A small brushed motor in a model servo drives its gear train through this pinion. Heights are from the gear deck, in mm.

- Motor shaft: 2 mm, with an eight-ridge knurl 2.04 across from z 0.1 to 2.8; it ends at z 3.1. The pinion must never slip on it.
- Mating wheel: acetal, 50 teeth, module 0.4, 20° pressure angle, profile shift -0.4, teeth already thinned for backlash. It lies at z 0.6 to 2.6, 12 mm from the motor's axis.
- Ratio 5:1.
- Motor and pinion are joined first, then pass upward through a 6.0 mm hole. A fixed ceiling lies at z 3.6.
- 9,500 rpm free, 4 mN m at stall, both directions.
- Greased, -10 to 50 °C in the open air.
- Quantity: 30,000 a year.

Ten teeth follow from the ratio. Without profile shift a hob would undercut them, since 20° teeth need about 17. A shift of +0.4 module nearly removes that and matches the wheel's -0.4, so the centres stay at 12 mm. The pinion is 5.1 mm over its tips and passes the 6 mm hole.

Only 0.66 mm is left between the 2 mm bore and the tooth roots. Plastic so thin would creep on the knurl and slip, so I use free-cutting brass. The blank is turned and reamed in one chucking, then hobbed on its bore, which keeps the teeth true to the shaft at 9,500 rpm.

It is 3 mm long, so it overlaps the 2 mm wheel by 0.5 mm at each end and end float costs no face width. A 0.15 mm lead-in starts the press fit, which has 0.04 mm over the ridges.

CAD program (CadQuery, mm):

```python
"""Motor pinion. 10-tooth brass pinion; its lower end is at z = 0, which lies 0.1 above the gear deck"""

import math
import cadquery as cq


def polar(radius, angle):
    return radius * math.cos(math.radians(angle)), radius * math.sin(math.radians(angle))


STAGES = [(0.4, 10, 50, 2), (0.4, 12, 53, 2.5), (0.5, 10, 42, 4.5), (0.7, 10, 34, 7)]
PRESSURE_ANGLE, SHIFT = 20, 0.4  # the shift is in modules
BACKLASH = [(0, 0.08), (0, 0.08), (0.025, 0.035), (0, 0.05)]  # taken off pinion and wheel; least in the last stage, where it shows most at the servo's output
PINION_L = 3
PINION_BORE = 2
PINION_LEAD_IN = 0.15


def pin_hole(mouth, floor, diameter, lead_in):
    """Corners of a hole with a lead-in at its mouth."""
    way = math.copysign(lead_in, floor - mouth)
    return [(0, mouth), (diameter / 2 + lead_in, mouth), (diameter / 2, mouth + way), (diameter / 2, floor), (0, floor)]


def tip_radius(module, count, shift):
    return module * (count / 2 + 1 + shift)


def teeth(module, count, shift, z, turn, backlash):
    """An involute spur gear at height z, with full round roots that run into the flanks without a notch; its first tooth points at the angle turn."""
    angle = math.radians(PRESSURE_ANGLE)
    pitch = module * count / 2
    base, tip, root = pitch * math.cos(angle), tip_radius(module, count, shift), pitch - module * (1.25 - shift)
    involute = lambda a: math.tan(a) - a
    thickness = module * (math.pi / 2 + 2 * shift * math.tan(angle)) - backlash
    half = lambda r: math.degrees(thickness / (2 * pitch) + involute(angle) - involute(math.acos(min(base / r, 1))))
    step, foot = 360 / count, root
    for _ in range(6):
        gap = math.radians(step / 2 - half(foot))
        flank = math.acos(min(base / foot, 1)) + gap
        foot = (root + foot * math.sin(gap) * math.tan(math.pi / 4 - flank / 2)) / math.cos(gap)
    radii = [foot + (tip - foot) * k / 4 for k in range(5)]
    plan = cq.Workplane("XY", origin=(0, 0, z)).moveTo(*polar(foot, turn - half(foot)))
    for at in (turn + k * step for k in range(count)):
        plan = (
            plan.spline([polar(r, at - half(r)) for r in radii[1:]], includeCurrent=True)
            .lineTo(*polar(tip, at + half(tip)))
            .spline([polar(r, at + half(r)) for r in reversed(radii[:-1])], includeCurrent=True)
            .threePointArc(polar(root, at + step / 2), polar(foot, at + step - half(foot)))
        )
    return plan.close()


def pinion(stage, z, turn=-90):
    module, count, _, _ = STAGES[stage]
    return teeth(module, count, SHIFT, z, turn, BACKLASH[stage][0])


bore = (
    cq.Workplane("XZ")
    .polyline(pin_hole(0, PINION_L, PINION_BORE, PINION_LEAD_IN))
    .close()
    .revolve(360, (0, 0), (0, 1))
)

result = pinion(0, 0, turn=0).extrude(PINION_L).cut(bore)
```
